The last long link of a kitchen robot arm holds the wrist between two cheeks and houses the motor that tilts it.

- Datum: wrist axis; x forward, y left.
- Behind: a link face at x = −242 with an 84.04 mm recess, 4 mm deep, and M5 screws on a 78 mm square.
- Wrist: 70 mm wide, tilts ±125° and, with its tool coupling, sweeps 74 mm behind the axis, up to 46 mm above and below it.
- Left: a reducer with a 50 mm nose and 62 mm flange, seated at y = 42, eight M3 on 56 mm. Motor axis at x = −157.5: 70 mm flange seated at y = 44, four M3 on 62 mm; a belt joins them. The wrist's 66 mm face seal runs on this cheek's inner face, round the reducer's screws.
- Right: a bearing 37 × 7 mm and a shaft seal 33 × 4 mm, outer face at y = −48.
- Cables enter from behind, through a grommet in a 70 mm hole, and leave on the right.
- Sealed covers on both sides, at y = ±48.
- Load: 7 kg, 230 mm beyond the axis.
- Hosed. Fifty yearly.

Fork, motor room and cable way in one piece call for a casting. A356 in sand, with two cores, suits fifty a year; seats and faces are then machined from four sides.

The fork is 73 mm wide, 1.5 mm clear of the wrist on each side, and 80 mm deep against a sweep of 74. Each cheek is 11.5 mm thick, because the right one must hold a 7 mm bearing and a 4 mm seal one behind the other. Strength asks less: at the fork's root 69 N × 0.31 m = 21 N m on two cheeks about 90 mm high gives under 1 MPa.

Both sides are flat at 48 mm, so one cover shape, with six M3 screws, closes either. The left side opens to the motor, and the right has a long window for the cables. The rear screw's hole on each side, at x = −222, is 7.5 mm deep. In the plain 6 mm wall it would break through into the cable room by 1.5 mm, and water could follow the thread in. So each has a boss that makes the wall 11 mm thick there, like those at x = −115, and leaves 3.5 mm under the hole.

An 84 mm spigot, 3 mm high, centres the link on its neighbour, and four M5 threads hold it.

CAD program (CadQuery, mm):

```python
"""Forearm. The origin lies on the link's middle line, 420 mm behind the wrist axis; x forward, y left, z up."""

import math
import cadquery as cq

FOREARM = 420
PITCH = {3: 0.5, 5: 0.8}
BEARING_OUTSIDE, BEARING_WIDE = 37, 7  # 6805
LIP_SEAL = 33
MARK = (2.2, 1)  # a dot on each side of a joint; the two stand in line at the axis's zero
LEAD_IN = 0.5
SLIP = 0.04
SEAT = 0.01
WALL = 5
STOCK = 2
DRAFT = 0.025
MOTOR_BODY, MOTOR_FLANGE, MOTOR_PCD, MOTOR_COUNT, MOTOR_SCREW = 54, 70, 62, 4, 3  # 100 W
REDUCER_NOSE, REDUCER_FRONT, REDUCER_FLANGE = 50, 8, 62  # size 17
REDUCER_PCD, REDUCER_COUNT, REDUCER_SCREW = 56, 8, 3
J5_CENTRES = 157.5
CABLE_WAY = 70
SEAM_X = 178
SEAM_SCREWS = 78
SEAM_PILOT = 84
FOREARM_SIDE = [(160, -35, 16), (FOREARM, 0, 43), (160, 35, 16)]
FOREARM_HALF, WRIST_GAP, WRIST_CROTCH, J5_SEAT, J5_OUTPUT = 48, 36.5, 340, 44, 34
J5_MOTOR_X = FOREARM - J5_CENTRES
COVER_SCREWS = [(305, -37), (424, -35), (455, 0), (424, 35), (305, 37), (198, 0)]
COVER_THREAD = 3


def left(y, x=0, z=0):
    """A workplane on a link's left side, looking out."""
    return cq.Workplane(cq.Plane((x, y, z), (1, 0, 0), (0, 1, 0)))


def right(y, x=0, z=0):
    return cq.Workplane(cq.Plane((x, -y, z), (1, 0, 0), (0, -1, 0)))


def block(x0, x1, wide, high):
    return cq.Workplane("YZ", origin=(x0, 0, 0)).rect(wide, high).extrude(x1 - x0)


def tap(body, at, points, d, depth):
    """Blind threads, drilled three pitches deeper."""
    return (
        body.copyWorkplane(at)
        .pushPoints(points)
        .hole(d, depth)
        .pushPoints(points)
        .hole(round(d - PITCH[d], 2), depth + 3 * PITCH[d])
    )


def outline(circles, inset, y):
    """The wire round (x, z, r) circles, given anticlockwise."""
    circles = [(x, z, r - inset) for x, z, r in circles]
    touches = []
    for (x, z, r), (u, w, s) in zip(circles, circles[1:] + circles[:1]):
        touches.append(math.atan2(w - z, u - x) - math.acos((r - s) / math.hypot(u - x, w - z)))
    wire = cq.Workplane("XZ", origin=(0, y, 0))
    for k, (x, z, r) in enumerate(circles):
        t0, t1 = touches[k - 1], touches[k]
        start, middle, end = [
            (x + r * math.cos(t), z + r * math.sin(t))
            for t in (t0, t0 + (t1 - t0) % math.tau / 2, t1)
        ]
        wire = wire.lineTo(*start) if k else wire.moveTo(*start)
        wire = wire.threePointArc(middle, end)
    return wire.close().val()


def across(circles, levels, inset=0):
    """A side outline of (x, z, r) circles carried across a link, through (y, inset) levels."""
    wires = [outline(circles, inset + more, y) for y, more in levels]
    return cq.Workplane(obj=cq.Solid.makeLoft(wires, True))


def drafted(half, edge):
    """Levels for a body that is parted on its middle plane, with a rounded edge at each side."""
    side = [
        (half - edge * (1 - math.sin(a)), DRAFT * half + edge * (1 - math.cos(a)))
        for a in map(math.radians, (0, 40, 75))
    ]
    side[-1] = (half, side[-1][1])
    return [(-y, more) for y, more in side[::-1]] + [(0, 0)] + side


# core, with bosses left for the motor and the cover screws
core = across(FOREARM_SIDE, drafted(FOREARM_HALF - 6, 5), WALL)
core = core.intersect(block(SEAM_X + 16, WRIST_CROTCH - WALL, 120, 120))
core = core.cut(cq.Solid.makeCone(37, 45, 13, cq.Vector(J5_MOTOR_X, J5_SEAT - 7, 0), cq.Vector(0, 1, 0)))
for x, z in COVER_SCREWS:
    if x < WRIST_CROTCH:
        for side in (1, -1):
            core = core.cut(
                cq.Solid.makeCone(4.5, 6.5, 13, cq.Vector(x, side * (FOREARM_HALF - 11), z), cq.Vector(0, side, 0))
            )

# ports: cable way, motor and side window
cable_port = cq.Workplane("YZ", origin=(SEAM_X - 30, 0, 0)).circle(CABLE_WAY / 2).extrude(50)
port_d, port_deep = MOTOR_BODY - 3, FOREARM_HALF + 22 - 25
motor_port = cq.Solid.makeCone(
    port_d / 2, port_d / 2 - DRAFT * port_deep, port_deep, cq.Vector(J5_MOTOR_X, 25, 0), cq.Vector(0, 1, 0)
)
window = across(
    [(310, -12, 16), (310, 12, 16), (220, 12, 16), (220, -12, 16)],
    [(-FOREARM_HALF - 22, 1), (-30, 0)],
)

# casting, faced on both sides and at the seam
forearm = (
    across(FOREARM_SIDE, drafted(FOREARM_HALF + STOCK, 3))
    .intersect(block(SEAM_X - 3, 500, 2 * FOREARM_HALF, 120))
    .cut(block(WRIST_CROTCH, 490, 2 * WRIST_GAP, 120))
    .cut(core)
    .cut(cable_port)
    .cut(motor_port)
    .cut(window)
)

# seam pilot and screws
forearm = forearm.cut(
    cq.Workplane("YZ", origin=(SEAM_X - 3, 0, 0)).circle(85).circle(SEAM_PILOT / 2).extrude(3)
)
seam = cq.Workplane(cq.Plane((SEAM_X, 0, 0), (0, 0, 1), (-1, 0, 0)))
seam_points = [(sx * SEAM_SCREWS / 2, sy * SEAM_SCREWS / 2) for sx, sy in ((1, 1), (-1, 1), (-1, -1), (1, -1))]
forearm = tap(forearm, seam, seam_points, 5, 11.5)

# motor seat
forearm = (
    forearm.copyWorkplane(left(FOREARM_HALF, J5_MOTOR_X))
    .pushPoints([(0, 0)])
    .cboreHole(MOTOR_BODY + 2, MOTOR_FLANGE + 2, FOREARM_HALF - J5_SEAT, FOREARM_HALF - J5_SEAT + 7)
    .copyWorkplane(left(J5_SEAT, J5_MOTOR_X))
    .polarArray(MOTOR_PCD / 2, 180 / MOTOR_COUNT, 360, MOTOR_COUNT)
    .hole(MOTOR_SCREW, 7)
)

# reducer seat
seat = J5_OUTPUT + REDUCER_FRONT
nose_bore = REDUCER_NOSE + SLIP
forearm = (
    forearm.copyWorkplane(left(FOREARM_HALF, FOREARM))
    .pushPoints([(0, 0)])
    .hole(REDUCER_FLANGE + 1, FOREARM_HALF - seat)
    .copyWorkplane(left(seat, FOREARM))
    .pushPoints([(0, 0)])
    .cskHole(nose_bore, nose_bore + 2 * 0.3, 90, seat - WRIST_GAP)
    .polarArray(REDUCER_PCD / 2, 180 / REDUCER_COUNT, 360, REDUCER_COUNT)
    .hole(REDUCER_SCREW, seat - WRIST_GAP)
)

# Bearing seat and lip seal bore, in the right cheek of the fork
bearing_bore = BEARING_OUTSIDE - SEAT
forearm = (
    forearm.copyWorkplane(right(FOREARM_HALF, FOREARM))
    .pushPoints([(0, 0)])
    .cskHole(bearing_bore, bearing_bore + 2 * LEAD_IN, 90, BEARING_WIDE)
    .pushPoints([(0, 0)])
    .hole(LIP_SEAL, FOREARM_HALF - WRIST_GAP)
)

# cover screws
for side in (left, right):
    forearm = tap(forearm, side(FOREARM_HALF), COVER_SCREWS, COVER_THREAD, 6)

# zero mark
forearm = (
    forearm.copyWorkplane(cq.Workplane("XY", origin=(FOREARM, -WRIST_GAP - 4, 42 + 1.5)))
    .pushPoints([(0, 0)])
    .hole(MARK[0], MARK[1] + 1.5)
)

result = forearm
```
